The rear end of a small air cylinder needs a removable closure that also stops the piston on its way back. Distances run forward from the closure's rear face.

- Seat: 52.05 mm in diameter, narrowing by a 45 degree cone from 3.8 mm on, to 51.5 mm.
- A DIN 472 retaining ring, size 51, holds it from behind.
- Seal: an O-ring, 49.5 x 1.5, against the seat.
- Piston: its flat rear face must stop at 6 mm. A bolt head 10.5 mm across and 3.3 mm high stands out from its centre.
- Air enters through a 1.5 mm hole in the cylinder wall, centred at 5 mm, and must stay open.
- Pressure 0.6 MPa, which makes 1,280 N on the ring; the piston arrives up to 60 times a minute.
- Low mass; 2,000 a year; -10 to 60 °C.

This is a plain round part, so it is turned from 6061-T6 bar, faced on the back and hard anodised.

It has two steps. The rim is 51.9 mm across and 4 mm long, and ends just short of the air hole's edge at 4.25 mm. A 26 mm boss goes on to 6 mm and stops the piston, so air can spread around it from the start of the stroke.

A pocket 11.5 mm wide and 3.6 mm deep takes the bolt head with 0.3 mm to spare. It leaves a floor of 2.4 mm. Even a disc of 2.4 mm throughout, held at its edge, would see under 90 MPa at 0.6 MPa of air.

The O-ring groove is 2 mm wide and 49.7 mm across its floor. In the seat that squeezes the 1.5 mm cord by about 22 per cent. The rim's front edge is chamfered 0.3 mm to meet the cone.

The model, in CadQuery:

```python
"""Cap. Origin: the rear face. The boss is the piston's stop."""

import cadquery as cq

edge = 0.3  # usual lead-in and edge break
recess_d = 52  # nominal diameter of the cap's seat, which is made 0.05 wider
pad_edge = 0.2  # small edge break
gasket_depth = 1.15
cap_l, cap_rim_l, cap_boss_d, cap_play = 6, 4, 26, 0.1
cap_groove_w, cap_groove_z = 2, 1
cap_pocket_d, cap_pocket_depth = 11.5, 3.6  # for the head of the piston bolt
cap_groove_d = recess_d - 2 * gasket_depth


def half_section(points):
    """A closed profile of (radius, z), to revolve about Z."""
    return cq.Workplane("XZ").polyline(points).close()


r, boss, pocket = (recess_d - cap_play) / 2, cap_boss_d / 2, cap_pocket_d / 2
cap = half_section([(0, 0), (r - pad_edge, 0), (r, pad_edge), (r, cap_rim_l - edge), (r - edge, cap_rim_l), (boss, cap_rim_l),
                    (boss, cap_l - edge), (boss - edge, cap_l), (pocket, cap_l),
                    (pocket, cap_l - cap_pocket_depth), (0, cap_l - cap_pocket_depth)]).revolve(360, (0, 0), (0, 1))
groove = (
    cq.Workplane("XY")
    .workplane(offset=cap_groove_z)
    .circle(recess_d)
    .circle(cap_groove_d / 2)
    .extrude(cap_groove_w)
)

result = cap.cut(groove)
```
